Service staff reach a controller's card slot through an opening in a robot's plastic control box, and this part closes it. The opening is 83 mm wide and 48 mm high, in a flat, upright wall 3 mm thick. Measured from the opening's middle, M4 rivet nuts sit in the wall 54.5 mm to the left and right; their flat heads are 9 mm across and stand 1 mm proud. The wall stays flat for at least 40 mm all round the opening. Nothing loads the part but a hand and the box's own shaking, in a warm hall with dust and oil mist. The need is 120 a year.

A flat cover is enough here, and the two nuts already decide how it is held. It overlaps the opening by 20 mm on every side, which makes it 123 × 88 mm. The overlap covers the nuts' heads and leaves 7 mm from each screw's centre to the edge.

Sheet of 1.5 mm stays flat between two screws 109 mm apart and doesn't rattle. The 4.5 mm holes allow for the wall's tolerance.

The sheet rests on the nuts' heads, so a gap of 1 mm remains round the rim. It keeps out fingers and splashes, but not fine dust. A gasket would close the gap if that proves necessary.

The outline, with 5 mm corners, and both holes are laser-cut from DC01 in one pass, without a fold. Tumbling rounds the edges for bare hands, and powder coat keeps off rust.

The part in CadQuery (millimetres):

```python
"""Hatch. The opening's middle is at x = -252.5, z = 680; z is up, and y = 0 is the face that rests on the nuts' heads."""

import cadquery as cq

CLEAR = {3: 3.4, 4: 4.5, 5: 5.5, 6: 6.6, 8: 9, 10: 11, 12: 13.5}
SHEET = 1.5


def grid(first, second):
    return [(a, b) for a in first for b in second]


BOX_HATCH = ((-294, -211), (656, 704))
HATCH_RIM = 20
HATCH_SCREWS = grid((BOX_HATCH[0][0] - 13, BOX_HATCH[0][1] + 13), [sum(BOX_HATCH[1]) / 2])

width, height = [b - a + 2 * HATCH_RIM for a, b in BOX_HATCH]
middle = tuple(sum(span) / 2 for span in BOX_HATCH)

screw_holes = cq.Workplane("XZ").pushPoints(HATCH_SCREWS).circle(CLEAR[4] / 2).extrude(-SHEET)

hatch = (
    cq.Workplane("XZ")
    .pushPoints([middle])
    .rect(width, height)
    .extrude(-SHEET)
    .edges("|Y")
    .fillet(5)
    .cut(screw_holes)
)

result = hatch
```
